The inlet end of an air pouch has to stay under a robot's tray while the pressure pushes it off with up to 25 N, yet come free by hand for repair; 20 a year. Take as datum the tray's back, on its centre line, at the shoulders where its width drops to 62 mm, x outward to its end at 30 mm: the tray is 4 mm thick, with pockets of 8.3 x 3.6 mm, 0.75 deep, in its back at x = 13, y = ±18.5. Under it lie 0.3 mm of film and a bar from x = 11 to 32, 55 mm wide and 3 thick, with a 12 mm wide, 6 mm thick boss at y = 12 and two pegs, 4 mm across, that reach 10.3 mm below the datum at x = 25, y = ±22; the pouch turns back at x = 8 and must stay free.

A C-shaped clip slides on from the tray's end until it meets the shoulders. Two 2 mm jaws lie on the tray's back and lips catch under its edges. A key 0.6 mm high under each jaw snaps into a pocket, with a long ramp for pushing on and a steep one for pulling off.

Inside, the section steps down three times: for the tray and film, for the bar's wings, and for its boss and the pegs. Both ends of the bar bear on ledges, and a 3 mm floor backs the boss. If the floor alone took 25 N at mid-span, 49 mm wide and 16 mm long, it would see about 13 MPa, which printed resin carries.

The clip is 26 mm long, but its floor and ledges begin only 10 mm in, beyond the pouch's turn, and have lead-in ramps for the bar. I print it on end, so that the jaws need no supports.

The part in FreeCAD (millimetres):

```python
"""Pouch clip. A C that slides on the tray's edges up to its shoulders, snaps into its back, and keeps the inlet bar on its pegs; z = 0 is the tray's back."""

import FreeCAD as App
import Part
from FreeCAD import Vector

FINE_FIT = 0.15
LEAD = 0.5  # lead-in chamfers
BODY_R = 4
TRAY_T = 4
TRAY_W = 62
CLIP_L = 26
CLIP_WALL = 2
CLIP_FLOOR = 3
CLIP_GAP = 34
JAW_R, JAW_EDGE_R = 2, 1  # the jaws' free corners and upper edges are rounded
CLIP_LIP, CLIP_SETBACK = 3.4, 10  # lips under the tray's edges; the floor begins beyond the pouch's turn
LEDGE_Y, LEDGE_RAMP = 24.5, 6  # ledges beside the walls, which both ends of the inlet bar bear on, and their lead-in
CLIP_PLAY, KEY_L, KEY_W, KEY_H, KEY_RAMP = 0.15, 8, 3, 0.6, 3  # the keys that snap the clip into the tray's back
FILM = 0.15
POUCH_T = 2 * FILM
PLUG_WING = 3
PLUG_T = 6
PEG_L = POUCH_T + PLUG_T
KEY_Y = (CLIP_GAP + KEY_W) / 2

inside_w, inside_h, groove = TRAY_W + 2 * FINE_FIT, TRAY_T + PEG_L + CLIP_PLAY, TRAY_T + POUCH_T + FINE_FIT
between_lips, ledge = inside_w - 2 * CLIP_LIP, TRAY_T + POUCH_T + PLUG_WING + CLIP_PLAY


def hanging(width, depth, top=0):
    """A block as long as the clip, centred on y = 0, that hangs down from z = top."""
    return Part.makeBox(CLIP_L, width, depth, Vector(0, -width / 2, top - depth))


def long_edges(shape, y, z):
    """The two edges along the whole clip at +-y and z."""
    centres = (Vector(CLIP_L / 2, y, z), Vector(CLIP_L / 2, -y, z))
    return [e for e in shape.Edges if any((e.CenterOfMass - c).Length < 0.01 for c in centres)]


def rounded_box(length, width, height, radius, corner):
    """A box with rounded upright edges."""
    box = Part.makeBox(length, width, height, corner)
    return box.makeFillet(radius, [e for e in box.Edges if e.BoundBox.ZLength > height / 2])


def prism(points, y, width):
    """A profile of (x, z) points, extruded along y and centred on the given y."""
    corners = [Vector(x, y - width / 2, z) for x, z in points]
    return Part.Face(Part.makePolygon(corners + corners[:1])).extrude(Vector(0, width, 0))


outer_w = inside_w + 2 * CLIP_WALL
bottom = -inside_h - CLIP_FLOOR
clip = hanging(outer_w, CLIP_WALL + inside_h + CLIP_FLOOR, CLIP_WALL)
clip = clip.makeFillet(BODY_R, long_edges(clip, outer_w / 2, CLIP_WALL))
clip = clip.makeFillet(1, long_edges(clip, outer_w / 2, bottom))
# three steps: for the tray, for the bar's wings, and for its boss and the pegs
for width, depth in ((inside_w, groove), (between_lips, ledge), (2 * LEDGE_Y, inside_h)):
    clip = clip.cut(hanging(width, depth))
clip = clip.removeSplitter()
clip = clip.makeFillet(LEAD, long_edges(clip, LEDGE_Y, -inside_h))
clip = clip.cut(hanging(CLIP_GAP, 4 * CLIP_WALL, 2 * CLIP_WALL)).removeSplitter()
clip = clip.makeFillet(JAW_EDGE_R, long_edges(clip, CLIP_GAP / 2, CLIP_WALL))

clip = clip.makeChamfer(LEAD, [
    e for e in clip.Edges
    if e.BoundBox.XMax < 0.01 and e.BoundBox.ZLength < 0.01
    and (abs(e.CenterOfMass.z) < 0.01 or abs(e.CenterOfMass.z + groove) < 0.01)
])

# rounds the jaws' free corners
corners = hanging(CLIP_GAP + 2 * JAW_R, CLIP_WALL, CLIP_WALL)
for y in (-CLIP_GAP / 2 - 4 * JAW_R, CLIP_GAP / 2):
    corners = corners.cut(rounded_box(CLIP_L, 4 * JAW_R, CLIP_WALL, JAW_R, Vector(0, y, 0)))
clip = clip.cut(corners)

clip = clip.cut(rounded_box(2 * CLIP_SETBACK, between_lips, inside_h, BODY_R,
                            Vector(-CLIP_SETBACK, -between_lips / 2, -groove - inside_h))).removeSplitter()
# the fillet runs on along the tangent edges of the setback
floor_edge = Vector(CLIP_SETBACK, 0, bottom)
clip = clip.makeFillet(LEAD, [e for e in clip.Edges if (e.CenterOfMass - floor_edge).Length < 0.01])

# lead-ins on the ledges and on the floor
x = CLIP_SETBACK - BODY_R
clip = clip.cut(prism([(x, -ledge - 2 * LEAD), (x + LEDGE_RAMP, -ledge), (x, -ledge)], 0, between_lips))
x = CLIP_SETBACK
clip = clip.cut(prism([(x, -inside_h - LEAD), (x + 2 * LEAD, -inside_h), (x, -inside_h)], 0, 2 * (LEDGE_Y - 2 * LEAD)))

# keys: a long ramp on, a steep one off
x = CLIP_L / 2
key = [(x - KEY_L / 2, 0), (x + KEY_RAMP - KEY_L / 2, -KEY_H), (x + KEY_L / 2 - KEY_H, -KEY_H), (x + KEY_L / 2, 0)]
for y in (-KEY_Y, KEY_Y):
    clip = clip.fuse(prism(key, y, KEY_W))

result = clip.removeSplitter()
Part.show(result)
```
